Electricians and untrained staff read a breaker's ratings from this label, which stays on the flat front of a clear polycarbonate cover for the breaker's life, indoors and dry at -5 to 40 °C. The free area is 118 mm wide and 71 mm high, between the test button's collar below and the raised handle surround above, and the parts behind the cover should stay in view around it. Yearly need: 100,000.

The label only has to carry print and stay stuck to a flat plastic face. Self-adhesive polyester film does both, and is die cut from the roll, which suits 100,000 a year.

At 57.5 × 43 mm it takes up less than a third of the free area: 57.5 × 43/(118 × 71) = 0.30. The rest of the cover stays clear to look through, and the film itself is clear too. The ratings therefore need an opaque ground printed behind them: the black base and white leads both show through here, and neither black nor white print alone would read against both.

The film is 0.1 mm thick, so its edge hardly stands above the cover for a hand or cloth to catch. The corners are rounded to 0.6 mm, since a sharp corner is the first place to lift.

CAD program (OpenSCAD, mm):

```openscad
// Label.

$fn = 96;

label = [57.5, 43, 0.1];
corner_r = 0.6;

module sheet(w, l, t, r) {
    linear_extrude(t)
        offset(r)
            square([w - 2 * r, l - 2 * r], center = true);
}

sheet(label[0], label[1], label[2], corner_r);
```
